- Takes a servo motor's torque into a planetary gearbox and closes the gap between the two with a seal.
- Datum: the motor's flange face; sizes run forward.
- Motor shaft: 9 k6, 20 mm long, with a 3 × 3 key from 4 to 18 mm. It steps up to 12 mm at the datum.
- Shaft seal: 15 mm lip diameter, seated at 12 to 19 mm.
- Three planets: 14 teeth, module 0.7, 20°, profile shift 0.3, at 31.4 to 40.4 mm, 11.2 mm off the axis. The fixed ring has 46 teeth; the reduction is 3.7.
- A turning carrier lies at 40.5 mm. On the way in, the teeth pass the 15 mm seal and a 14.5 mm hole.
- 1.3 Nm at most, 3,000 rpm, both ways; 1,000 a year.

Gear, seal land and shaft hub are one piece, so there is only one fit between motor and planets. It is 40.2 mm long, of 16MnCr5, hobbed and case-hardened.

The 17 teeth are 9 mm long and 13.65 mm over the tips, so they pass the seal and the washer. Behind them a 10 mm neck, below the 10.5 mm roots, lets the hob run out. A cone leads the seal's lip up onto the 15 mm hub, which is ground with the bore in one holding.

The bore is 8.99 H6, which is 0.002 to 0.020 mm tight on a 9 k6 shaft. This takes out the play that a key alone would leave. The last 4 mm of the bore are opened to 9.1 mm. The key begins 2 mm from the shaft's end, so the hub can be turned until it finds the key, before the press begins. A 12.2 mm relief at the keyway's inner end gives the cutter's chips room.

The part in build123d (millimetres):

```python
"""Input sun, about the z axis. z = 0 is the gearbox's output face; the motor's flange face, the datum, is at z = 91, and forward is toward -z."""

import math
from build123d import *

SHIELD_X = 91
EDGE, LEAD_IN = 0.3, 0.5  # chamfers of free edges and of seats
OUTPUT_BEARING = (12, 32, 10)
OUTPUT_BEARING_D, OUTPUT_BEARING_W = OUTPUT_BEARING[1:]
OUTPUT_BEARINGS_X = (1, 20)  # front faces of the gearbox's two output bearings, from which the stages are stationed
SPACER_X, OUTPUT_SHOULDER_X = (x + OUTPUT_BEARING_W for x in OUTPUT_BEARINGS_X)
MODULE = 0.7
SUN_TEETH = 17
SUN_SHIFT = 0.25
BACKLASH = 0.03
PRESSURE_ANGLE = 20
PLANET_W = 9
FLOAT = 0.1
CARRIER_T = 5
OUTPUT_CARRIER_X = OUTPUT_SHOULDER_X + 0.7
THRUST_T = 0.5
STAGE_PITCH = CARRIER_T + PLANET_W + THRUST_T + 3 * FLOAT
FIRST_CARRIER_X = OUTPUT_CARRIER_X + STAGE_PITCH
INPUT_SUN_X, INPUT_SUN_W, SUN_NECK_D, SUN_HUB_D = FIRST_CARRIER_X + CARRIER_T + 3 * FLOAT, PLANET_W, 10, 15
SUN_CONE_X, SUN_HUB_X, SUN_BORE_X = 67.5, 70.5, 70
SUN_BORE = 8.99  # ground H6: tight on every 9 k6 motor shaft
SUN_MOUTH_D, SUN_MOUTH_DEPTH = 9.1, 4  # the hub turns freely on the shaft until its keyway has found the key
SUN_RELIEF = (12.2, SUN_BORE_X + 0.7, 2)  # chip room at the keyway's end: diameter, from, width
MOTOR_SHAFT_D = 9
MOTOR_KEY_W = 3
MOTOR_KEYWAY_HUB = 1.4


def tip_diameter(module, teeth, shift):
    return module * (teeth + 2 + 2 * shift)


SUN_D = tip_diameter(MODULE, SUN_TEETH, SUN_SHIFT)
INPUT_SUN = (
    [(SUN_D, INPUT_SUN_X, LEAD_IN), (SUN_D, INPUT_SUN_X + INPUT_SUN_W), (SUN_NECK_D, INPUT_SUN_X + INPUT_SUN_W), (SUN_NECK_D, SUN_CONE_X),
     (SUN_HUB_D, SUN_HUB_X), (SUN_HUB_D, SHIELD_X, EDGE)],
    [(0, SUN_BORE_X - 1.6), (SUN_BORE, SUN_BORE_X), (SUN_BORE, SHIELD_X - SUN_MOUTH_DEPTH), (SUN_MOUTH_D, SHIELD_X - SUN_MOUTH_DEPTH), (SUN_MOUTH_D, SHIELD_X, LEAD_IN)],
)
SUN_KEYWAY_X = SUN_RELIEF[1] + SUN_RELIEF[2] / 2


def polar(radius, angle):
    return radius * math.cos(math.radians(angle)), radius * math.sin(math.radians(angle))


def contour(outside, inside):
    """The closed half section of a turned piece, as (radius, z), with its chamfers."""
    corners = outside + (inside[::-1] or [(0, outside[-1][1])])
    if not inside or inside[0][0] == 0:
        corners.append((0, outside[0][1]))
    spots, points = [Vector(c[0] / 2, c[1]) for c in corners], []
    for k, (corner, spot) in enumerate(zip(corners, spots)):
        beside = (spots[k - 1], spots[(k + 1) % len(spots)])
        points += [spot + (other - spot).normalized() * corner[2] for other in beside] if len(corner) == 3 else [spot]
    return [(p.X, p.Y) for p in points]


def section(outside, inside):
    with BuildSketch(Plane.XZ) as half:
        with BuildLine():
            Polyline(*contour(outside, inside), close=True)
        make_face()
    return half.sketch


def groove(floor, start, width, beyond):
    """The half section of a groove, from its floor to the diameter beyond."""
    low, high = sorted((floor, beyond))
    return section([(high, start), (high, start + width)], [(low, start), (low, start + width)])


def flank(module, teeth, shift, backlash, low, high):
    """An involute flank from radius low to high, as (radius, degrees off the tooth's middle)."""
    alpha = math.radians(PRESSURE_ANGLE)
    base = module * teeth / 2 * math.cos(alpha)
    involute = lambda angle: math.tan(angle) - angle
    half = (math.pi / 2 + 2 * shift * math.tan(alpha) - backlash / module) / teeth + involute(alpha)
    start = max(low, base)
    radii = [start + (high - start) * (k / 5) ** 1.5 for k in range(6)]
    return [(r, math.degrees(half - involute(math.acos(base / r)))) for r in radii]


def gear_sketch(module, teeth, shift, backlash, root_d=None, tip_d=None):
    """A spur gear with a tooth on +x."""
    root = (root_d or module * (teeth - 2.5 + 2 * shift)) / 2
    tip = (tip_d or tip_diameter(module, teeth, shift) + 0.02) / 2
    side, pitch = flank(module, teeth, shift, backlash, root, tip), 360 / teeth
    foot = side[0][1]
    with BuildSketch() as wheel:
        with BuildLine():
            for middle in (k * pitch for k in range(teeth)):
                rising, falling = ([polar(r, middle + way * a) for r, a in side] for way in (-1, 1))
                Spline(rising)
                ThreePointArc(rising[-1], polar(tip, middle), falling[-1])
                Spline(falling)
                if side[0][0] > root:  # the root is rounded from the base circle down
                    ease = foot + (pitch / 2 - foot) * 0.22
                    low = root + (side[0][0] - root) * 0.25
                    Spline(falling[0], polar(low, middle + ease), polar(root, middle + pitch / 2), polar(low, middle + pitch - ease), polar(side[0][0], middle + pitch - foot))
                else:
                    ThreePointArc(falling[0], polar(root, middle + pitch / 2), polar(root, middle + pitch - foot))
        make_face()
    return wheel.sketch


def tooth_gaps(module, teeth, shift, backlash):
    """What the hob takes out of a blank."""
    with BuildSketch() as gaps:
        Circle(tip_diameter(module, teeth, shift) / 2 + module)
        add(gear_sketch(module, teeth, shift, backlash), mode=Mode.SUBTRACT)
    return gaps.sketch


with BuildPart() as sun:
    revolve(section(*INPUT_SUN), Axis.Z)
    extrude(Plane.XY.offset(INPUT_SUN_X) * tooth_gaps(MODULE, SUN_TEETH, SUN_SHIFT, BACKLASH), INPUT_SUN_W, mode=Mode.SUBTRACT)
    revolve(groove(*SUN_RELIEF, MOTOR_SHAFT_D - 1), Axis.Z, mode=Mode.SUBTRACT)
    with BuildSketch(Plane.XY.offset(SUN_KEYWAY_X)):
        Rectangle(MOTOR_SHAFT_D / 2 + MOTOR_KEYWAY_HUB, MOTOR_KEY_W, align=(Align.MIN, Align.CENTER))
    extrude(amount=SHIELD_X - SUN_KEYWAY_X, mode=Mode.SUBTRACT)

result = sun.part
```
